Please design the pillar that keeps two 2 mm plates of a small walking robot 39 mm apart, measured between their inner faces. Both plates have a 2.9 mm hole on its axis, and an M2.5 × 6 screw comes through each.

A servo case stands beside it, its flat end 3 mm from the pillar's axis; the other sides are free. The worst load is a hand leaning on the deck, 100 N straight down on one pillar. Dealers take the deck off for repairs, so the threads are used again and again. Indoor use, dry. Each robot has six, which makes 3,600 a year.

Repeated unscrewing decides the material: M2.5 threads in soft aluminium wear, while C360 brass taps cleanly and lasts. It is also quick to turn, so the post is a plain length cut from 5 mm bar, 39 mm long, with no hexagon or shoulder.

The 5 mm diameter leaves 0.5 mm to the servo. Both ends are tapped 6 mm deep, with the drill going 2 mm further for the tap's tip. The screws reach 4 mm in, so they clamp the plate before they run out of thread.

At the threaded ends the wall is 1.25 mm and the section 14.7 mm², so 100 N gives 7 MPa. A 0.3 mm chamfer takes the burr off each end, so that the post seats flat and the length holds.

CAD program (build123d, mm):

```python
"""Plate post."""

from build123d import *

SERVO_H = 39
POST_D = 5
POST_THREAD, POST_CHAMFER = 6, 0.3
length = SERVO_H

with BuildPart() as post:
    Cylinder(POST_D / 2, length, align=(Align.CENTER, Align.CENTER, Align.MIN))
    chamfer(post.edges().filter_by(GeomType.CIRCLE), POST_CHAMFER)
    with Locations((0, 0, length), Rot(180, 0, 0)):
        Hole(2.5 / 2, POST_THREAD)
        Hole(2.05 / 2, POST_THREAD + 2)

result = post.part
```
